A printed cover closes the back of a robot joint, and this part seals the seam against coolant splashes, oil mist and dust. It lies on the housing's rim, which is a Ø120 cylinder with a 5 mm wall cut at 20° to square. That makes a flat oval face, 127.7 × 120 mm outside and 117.1 × 110 mm inside. The cover's ledge stands parallel to it at 1.03 mm and reaches inward 3.5 mm from the cylinder's outside. Only four M2.5 screws round the cover's skirt hold the cover, so it must close with little force. It comes off whenever the electronics are serviced. 180 are used a year.

Four small screws in a thin printed skirt cannot press hard, so solid rubber is out. Closed-cell sponge closes under light force and does not soak up coolant. EPDM sponge would swell and soften in the oil mist that the ring must keep out, so the sheet is a soft nitrile sponge (NBR/PVC), which stands mineral oil. At 1.5 mm thick it is squeezed to 1.03 mm, by 31%, which also takes up some unevenness of a printed ledge.

The ring is an ellipse like the rim: semi-axes of 60 / cos 20° = 63.9 mm and 60 mm outside, and 60.1 and 56.5 mm inside. Its 3.5 mm width matches the ledge and stays on the 5 mm rim, so no edge hangs into the housing.

It is cut flat from sheet on a knife plotter, which needs no die. The sheet must not be cut by laser, as its PVC would give off hydrogen chloride. The oval fits the rim in two positions, both right. The ring should still be looked at when the cover is off and replaced if it has softened.

The model, in CadQuery:

```python
"""Large gasket."""

import math
import cadquery as cq

radius = 60
slant = 20
GASKET, GASKET_WIDTH = 1.5, 3.5  # closed-cell nitrile sponge, as EPDM swells in oil mist; squeezed by a third between the housing's rim and the cap's ledge


def cos(degrees):
    return math.cos(math.radians(degrees))


inner = radius - GASKET_WIDTH

result = (
    cq.Workplane("XY")
    .ellipse(radius / cos(slant), radius)
    .ellipse(inner / cos(slant), inner)
    .extrude(GASKET)
)
```
